This piece joins a robot's knee drive to its shank tube and passes on 107 N m, with up to 680 N along the leg. Measured inward from the face of the output bearing's inner ring, which it must clamp (a shim behind the ring is picked so that an 11 mm deep recess nips it by 0.02 to 0.07 mm), a 60.02 mm hub reaches 11 mm and offers nine M3 threads on a 36 mm circle, 30° apart with the gap toward the shank, and three 4 mm dowels on a 46 mm circle, at 45°, 165° and 285° clockwise from the shank as seen from the hub, that stand out 5 mm; the 25 mm shank tube lies 19 mm inward, square to the joint's axis, and starts 33 mm from it. The knee turns through 116° between fixed stops, 35 to 42 mm from the axis and 3 to 12 mm inward, placed to meet a 31 mm wide neck, and a thin sensor lead must get from the hub's 6 mm central passage into the tube; 200 are needed a year.

The torque arrives through the dowels: 107 / (3 × 0.023) = 1.55 kN each, or 123 MPa in shear. They slide into reamed 4.03 mm holes, while the nine screws pull the piece against the bearing's ring. A 60.06 mm recess centres it on the hub.

It is milled from 7075 billet, since disc, neck and socket lie in different directions. The neck is 31 mm wide, so its flanks meet the stops directly.

The tube is pressed 29 mm deep into a 24.95 mm bore. Around it the socket is 30 mm in diameter. Where it leaves the neck, about 100 N m on a section modulus of 1,380 mm³ gives 72 MPa. A 4 mm hole for a keeper screw is on the outward side, near the neutral axis of this bending.

A 9 mm wide channel, open on the inner face, takes the lead from the axis into the tube, and a raised rib gives it depth.

The part in build123d (millimetres):

```python
"""Knee output. z = 0 is the face of the bearing's inner ring, on the joint's axis; inward is -z, and the shank runs along -x."""

import math
from build123d import *

TUBE_Z = -19
ROLLER_D = 60
OUTPUT_BORE = ROLLER_D + 0.06
HUB_Z = -11
SOCKET_D, SOCKET_END, OUTPUT_FACE, RIB_Z = 31, 62, -27, -34.5
UPPER_TUBE = (25, 1.5, 33, 327)
TUBE_SEAT = UPPER_TUBE[0] - 0.05
SOCKET_KEEPER = 47
CLEAR = {2.5: 2.9, 3: 3.4, 4: 4.5, 5: 5.5, 6: 6.6, 8: 9}
COUNTERBORE = {2.5: 5.3, 3: 6.2, 4: 7.6, 5: 9.5}
SLIP_HOLE = {4: 4.03, 6: 6.03}
CUT = Mode.SUBTRACT
ALONG = Plane.YZ  # sketched in y and z; depths run along x
CENTRE = [(0, 0)]


def polar(r, angle, x=0, y=0):
    return (x + r * math.cos(math.radians(angle)), y + r * math.sin(math.radians(angle)))


def circle_of(pcd, count, start=0, x=0):
    return [polar(pcd / 2, start + 360 * k / count, x) for k in range(count)]


OUTPUT_SCREWS, OUTPUT_DOWELS = [polar(18, a) for a in range(-120, 121, 30)], circle_of(46, 3, 15)


def disc(d, places=CENTRE):
    with BuildSketch() as sketch:
        with Locations(*places):
            Circle(d / 2)
    return sketch.sketch


def corner(before, at, after):
    """A rounded corner (x, y, radius): where its arc starts, its middle, where it ends, and the angle that it turns through."""
    a, p, b = (Vector(*v[:2]) for v in (before, at, after))
    r, u, v = at[2] if len(at) > 2 else 0, (p - a).normalized(), (b - p).normalized()
    turn = math.atan2(u.cross(v).Z, u.dot(v))
    lead = r * abs(math.tan(turn / 2))
    return p - u * lead, p + (v - u).normalized() * (r / math.cos(turn / 2) - r) if r else None, p + v * lead, math.degrees(turn)


def outline(points):
    """A polygon; a third number rounds that corner."""
    arcs = [corner(points[k - 1], p, points[(k + 1) % len(points)]) for k, p in enumerate(points)]
    with BuildSketch() as sketch:
        with BuildLine():
            for k, (start, middle, end, _) in enumerate(arcs):
                if (start - arcs[k - 1][2]).length > 1e-6:
                    Line(arcs[k - 1][2], start)
                if middle is not None:
                    ThreePointArc(start, middle, end)
        make_face()
    return sketch.sketch


def rect(x0, x1, y0, y1, r=0, grow=0):
    return outline([(x, y, r + grow) for x, y in ((x0 - grow, y0 - grow), (x1 + grow, y0 - grow), (x1 + grow, y1 + grow), (x0 - grow, y1 + grow))])


def oblong(x0, d0, x1, d1):
    """Two circles on the x axis and their tangents."""
    lean = math.degrees(math.acos((d0 - d1) / 2 / (x1 - x0)))
    with BuildSketch() as sketch:
        with BuildLine():
            near = ThreePointArc(polar(d0 / 2, lean, x0), (x0 - d0 / 2, 0), polar(d0 / 2, -lean, x0))
            far = ThreePointArc(polar(d1 / 2, -lean, x1), (x1 + d1 / 2, 0), polar(d1 / 2, lean, x1))
            Line(near @ 1, far @ 0)
            Line(far @ 1, near @ 0)
        make_face()
    return sketch.sketch


def both_sides(points):
    """The upper half of an outline, and its mirror image below the x axis."""
    return [*points, *((p[0], -p[1], *p[2:]) for p in reversed(points))]


def pad(sketch, z0, z1, plane=Plane.XY, mode=Mode.ADD):
    extrude(plane.offset(z0) * sketch, z1 - z0, dir=plane.z_dir, mode=mode)


def pocket(sketch, z0, z1, plane=Plane.XY):
    pad(sketch, z0, z1, plane, CUT)


def turned(profile, plane=Plane.XY, mode=Mode.ADD):
    """Revolves (diameter, z) about the plane's z axis."""
    revolve(plane.location * (Plane.XZ * outline([(p[0] / 2, *p[1:]) for p in profile])), Axis(plane.origin, plane.z_dir), mode=mode)


def drilled(places, d, z0, z1, plane=Plane.XY):
    pocket(disc(d, places), z0, z1, plane)


def reamed(places, d, mouth, end):
    """Blind dowel holes; the drill goes a little further."""
    drilled(places, d, mouth, end)
    drilled(places, round(d) - 0.25, end, end + math.copysign(0.6, end - mouth))


def counterbored(places, m, mouth, seat, end, plane=Plane.XY):
    drilled(places, COUNTERBORE[m], mouth, seat, plane)
    drilled(places, CLEAR[m], seat, end, plane)


def lead_in(place, d, mouth, inward, plane=Plane.XY):
    turned([(0, mouth), (d + 0.8, mouth), (d, mouth + 0.4 * inward), (0, mouth + 0.4 * inward)], Plane(plane.location * Pos(*place)), CUT)


def output_seat(face):
    """Where the piece goes over the hub and clamps the bearing's inner ring."""
    drilled(CENTRE, OUTPUT_BORE, HUB_Z, 0)
    lead_in((0, 0), OUTPUT_BORE, 0, -1)
    counterbored(OUTPUT_SCREWS, 3, face, -14.5, HUB_Z)
    reamed(OUTPUT_DOWELS, SLIP_HOLE[4], HUB_Z, HUB_Z - 5.3)


with BuildPart() as output:
    pad(disc(66) + rect(-40, 0, -SOCKET_D / 2, SOCKET_D / 2), OUTPUT_FACE, -3.5)
    fillet([e for e in output.edges().filter_by(Axis.Z) if -32 < e.center().X < -25], 3.2)
    pad(disc(66), -3.5, 0)
    pad(outline(both_sides([(-40, SOCKET_D / 2), (-31, SOCKET_D / 2), (-21, 7.5, 8), (7.5, 7.5, 7.5)])), RIB_Z, OUTPUT_FACE)
    pad(disc(SOCKET_D - 1, [(0, TUBE_Z)]), -SOCKET_END, -40, ALONG)
    drilled([(0, TUBE_Z)], TUBE_SEAT, -SOCKET_END, -UPPER_TUBE[2], ALONG)
    lead_in((0, TUBE_Z), TUBE_SEAT, -SOCKET_END, 1, ALONG)
    drilled([(-SOCKET_KEEPER, 0)], 4, TUBE_Z, 0)
    output_seat(OUTPUT_FACE)
    pocket(oblong(-33, 9, 0, 9), RIB_Z, -16)  # the sensor lead's channel
    pocket(oblong(-33, 11.5, 0, 11.5), RIB_Z, RIB_Z + 1)
    drilled(CENTRE, 7, -16, HUB_Z)

result = output.part
```
